We need the piece that carries lamp light out through the dome of a toy drone, 60,000 a year. Heights are from the seat under the dome, radii from the dome's axis.

The dome is 0.9 mm thick, with a skirt of 34.7 mm inside radius. It has eight oval holes every 45 degrees from 0, centred on radius 30.6. At height 4.9 they measure 6.2 mm radially and 7.6 mm across, and they narrow upward by 2 degrees a side. The dome's outer face is at height 5.5 there and slopes 32 degrees.

Four screw bosses, 3.3 mm across, end 0.9 mm above the seat at radius 29.4, at 22.5 degrees and every 90 from there. Their 1.4 mm screws come up from below. The seat is solid outside radius 33.2 and at the screws, and open under the holes; the lamps are 18 mm below. Light must fill every hole, and dirt must stay out. The only load is the screws' clamping.

Eight separate lenses would mean eight pieces to place and hold, so I join them in one ring. It is moulded in clear polystyrene, which passes light well and carries no load here beyond the clamping.

The ring is 0.9 mm thick to fill the gap under the dome's bosses. It runs from radius 33.0 to 34.3, which rests on the solid seat and clears the skirt by 0.4 mm. Four ears reach inward to the screws, with 1.7 mm holes, so the dome's own screws clamp it.

Each light guide is an oval tube with 0.25 mm of play to its hole all round and the same 2 degree taper, so all eight enter together. A solid plug would be over 5 mm thick and would sink as it cooled. I core each guide from below to a 0.9 mm wall. A spherical bulge closes the top and stands about 0.6 mm proud of the dome at its middle, so the light also shows from the side.

The part in build123d (millimetres):

```python
"""Porthole ring. The z axis is the dome's axis, and the seat under the dome is at z = 65.6."""

import math
from build123d import *

DRAFT = 1
DOME_R = 35.6
DOME_TOP = 80
DOME_SEAT_Z = 65.6
PORTHOLES, PORTHOLE_R, PORTHOLE_W, PORTHOLE_H = 8, 30.6, 7.6, 6.2
RING_T = 0.9  # porthole ring
DOME_SCREW_R, DOME_SCREW_ANGLE = 29.4, 22.5
CLEAR_D = 1.7


def tan(degrees):
    return math.tan(math.radians(degrees))


def porthole(grow, low=DOME_SEAT_Z, high=DOME_TOP - 3):
    """One porthole as an upright oval, which is round on the slope of the dome."""
    ovals = [Plane((PORTHOLE_R, 0, z)) * Wire.make_ellipse(PORTHOLE_H / 2 + more, PORTHOLE_W / 2 + more) for z in (low, high) for more in [grow - (z - 70.5) * tan(2 * DRAFT)]]
    return Solid.make_loft(ovals, ruled=True)


def porthole_lens(inset, low):
    """A hollow light guide's outside or inside: the oval, closed by a bulge that stands just proud of the dome."""
    return porthole(-0.25 - inset, low) & Pos(PORTHOLE_R - 6.2, 0, 61.7) * Rot(90, 0, 90) * Solid.make_sphere(11.9 - inset)


with BuildPart() as ring:
    with BuildSketch(Plane.XY.offset(DOME_SEAT_Z)):
        Circle(DOME_R - 1.3)
        Circle(DOME_R - 2.6, mode=Mode.SUBTRACT)
        with PolarLocations(DOME_SCREW_R + 1.2, 4, DOME_SCREW_ANGLE):
            SlotOverall(6.6, 4.2)
        with PolarLocations(DOME_SCREW_R, 4, DOME_SCREW_ANGLE):
            Circle(CLEAR_D / 2, mode=Mode.SUBTRACT)
    extrude(amount=RING_T)
    with PolarLocations(0, PORTHOLES):
        add(porthole_lens(0, DOME_SEAT_Z))
        add(porthole_lens(RING_T, DOME_SEAT_Z - 1), mode=Mode.SUBTRACT)

result = ring.part
```
